We need a plain bearing for the outboard end of a sprocket shaft in a small track drive.

Measure along the shaft from the sprocket's hub face. The shaft's 3.95 mm journal runs from there to 5.3 mm. The bearing may start 0.3 mm out, so that the hub can't rub hard on it, and must end by 5.3 mm. It goes into a plastic hub that has room for a seat of up to 8 mm diameter, with a floor at the far end.

The shaft turns at up to 85 rpm, both ways. The load is about 30 N in normal running and up to 200 N at a stall. The surroundings are damp, and nobody will ever oil it. Make 100,000 a year.

Slow turning, no oiling and a modest load point to sintered bronze filled with oil. Pressing and sizing also give the bore its accuracy without cutting.

I use the full 5 mm of length. The bore is 4 mm, for 0.05 mm of play, and 4.4 mm of it bears. A stall presses with 200/(4 × 4.4) = 11 MPa. In normal running it is 1.7 MPa at 0.018 m/s, so about 0.03 MPa·m/s, which hardly warms it.

The outside is 7.5 mm, leaving a wall of 1.75 mm that a press fills easily. It has no flange: the seat's floor and the sprocket shut it in along the shaft.

Both ends are alike, so it can go in either way round. Each edge has a 0.3 mm chamfer that stops on a 0.15 mm land, because a chamfer running out to nothing would need a feather edge on the punch.

The model, in OpenSCAD:

```openscad
// End bush. Its inner end lies on z = 0, 0.3 mm out from the sprocket's hub face; z runs along the shaft, away from the sprocket.

$fn = 96;

END_BUSH_D = 7.5;
END_BUSH_L = 5;
BUSH_CHAMFER = 0.3;
BUSH_LAND = 0.15;
JOURNAL_D = 4;

function reversed(points) = [for (i = [len(points) - 1 : -1 : 0]) points[i]];

// Outline of a bush's end, from its seat to its bore. Each chamfer stops on a land, so that the punch has no feather edge.
function bush_end(bore, seat, z, inward) =
    let (foot = z + inward * BUSH_CHAMFER, rise = BUSH_LAND + BUSH_CHAMFER)
    [
        [seat, foot], [seat - BUSH_LAND, foot], [seat - rise, z],
        [bore + rise, z], [bore + BUSH_LAND, foot], [bore, foot]
    ];

module bush() {
    bore = JOURNAL_D / 2;
    seat = END_BUSH_D / 2;
    rotate_extrude()
        polygon(concat(
            reversed(bush_end(bore, seat, 0, 1)),
            bush_end(bore, seat, END_BUSH_L, -1)
        ));
}

bush();
```
